- Keeps a shock absorber's lower eye away from the swing arm beside it, on the suspension of an AGV wheel.
- It sits on a 15.96 mm rod. Measured from the rod's middle, the arm's outer face is at 57 mm, the rod's shoulder at 63.8 mm and the eye's inner face at 64.2 mm.
- The eye is steel, with a 16 mm bore round a slightly recessed bush. It rocks a few degrees and needs 0.2 mm of play. It must not rub on the rod's shoulder.
- Only light side forces, with vibration and floor dust.
- 800 a year, two for each wheel.

Length is what matters here. At 7 mm the spacer reaches from the arm to 64 mm. That leaves the eye its 0.2 mm of play and stands 0.2 mm proud of the rod's shoulder, so the eye meets the spacer first.

A 16 mm bore slides onto the rod. The outside is 20 mm, which gives a 2 mm wall and a ring-shaped face that bears on the eye's steel just above and below its bush. At the sides the eye is rounded off, and about a third of the ring stands free, which the light forces allow.

The forces are light, so C45 is ample; nickel plating keeps rust off. The ring is turned, bored and parted from bar, then faced on its second side to hold the length. All edges have 0.3 mm chamfers, so either end can face the eye.

CAD program (FreeCAD, mm):

```python
"""Spacer. z = 0 is the end against the arm, 57 mm from the rod's middle; +z points to the eye."""

import FreeCAD as App
import Part
from FreeCAD import Vector

ROD_SEAT = 16
SPACER_L = 7
SPACER_D = 20

spacer = Part.makeCylinder(SPACER_D / 2, SPACER_L)
spacer = spacer.cut(Part.makeCylinder(ROD_SEAT / 2, SPACER_L))
spacer = spacer.makeChamfer(0.3, [e for e in spacer.Edges if isinstance(e.Curve, Part.Circle)])

result = spacer
Part.show(result)
```
